- Locks a rolled-up muscle holder and carries the bundle's whole pull, 10 mN at most, to a yoke that straddles the block.
- Datum: the middle of the block, measured along the rod.
- Near plate: from 3.75 to 4.75 mm, hole 1.5 mm. Far plate: the same on the other side, hole 1.3 mm. The rod must stay fast in both.
- Between them, a core with a 1.5 mm hole from 1.4 to 2.4 mm on the near side.
- Yoke arms start 5.05 mm out on both sides and end 7 to 7.5 mm out. Their open slots are 1.5 mm wide and must drop over the rod freely. On the near side the first 0.6 mm is relieved to at least 2.5 mm.
- The next block's axis is 21.5 mm away, with a rod of its own.
- Pushed in from the near side by hand, in culture medium, beside living tissue. No adhesive.
- 50 a year.

A plain rod that grips the far plate would have to be forced through the near one first. This one is stepped: 1.315 mm for the far hole and 1.515 mm for the near, each 0.015 mm tight. Both seats engage only over the last millimetre of the push, so the tissue is disturbed little. The core's hole is passed with 0.185 mm of play.

Such fits call for turning; a printed rod would not hold them. Acetal turns cleanly at this size and needs no glue.

A collar, 2.2 mm wide and 0.6 mm thick, stops against the near plate and sits in the yoke's relief.

Outside the block the rod is 1.2 mm thick, 0.3 mm less than the slots, so the yokes drop on. Half the pull, 5 mN at 2 mm from the plate, bends it to 0.06 MPa. It is 20 mm long, which leaves 1.5 mm to the next rod and an end to grip beyond the yoke. Both tips are chamfered 0.3 mm.

CAD program (FreeCAD, mm):

```python
"""Locking rod. Its two seats grip the near and the far plate of the roll over the last millimetre of the push."""

import FreeCAD as App
import Part
from FreeCAD import Vector

PRESS = 0.015  # a pin, peg or rod is so much larger than the hole that grips it
LEAD_IN = 0.3
BLOCK = 9.5
PLATE_T = 1
ROD_D = 1.2
ROD_L = 20
NEAR_HOLE_D, FAR_HOLE_D = 1.5, 1.3
COLLAR_D, COLLAR_T = 2.2, 0.6  # it is pushed in up to this collar

end, face, r = ROD_L / 2, BLOCK / 2, ROD_D / 2
near_r, far_r, collar_r = (NEAR_HOLE_D + PRESS) / 2, (FAR_HOLE_D + PRESS) / 2, COLLAR_D / 2
points = [Vector(x, 0, z) for x, z in (
    (0, -end), (r - LEAD_IN, -end), (r, LEAD_IN - end), (r, -face - LEAD_IN), (far_r, -face), (far_r, face - PLATE_T - LEAD_IN),
    (near_r, face - PLATE_T), (near_r, face), (collar_r, face), (collar_r, face + COLLAR_T), (r, face + COLLAR_T),
    (r, end - LEAD_IN), (r - LEAD_IN, end), (0, end))]
profile = Part.Face(Part.makePolygon(points + points[:1]))
rod = profile.revolve(Vector(0, 0, 0), Vector(0, 0, 1), 360)

result = rod
Part.show(result)
```
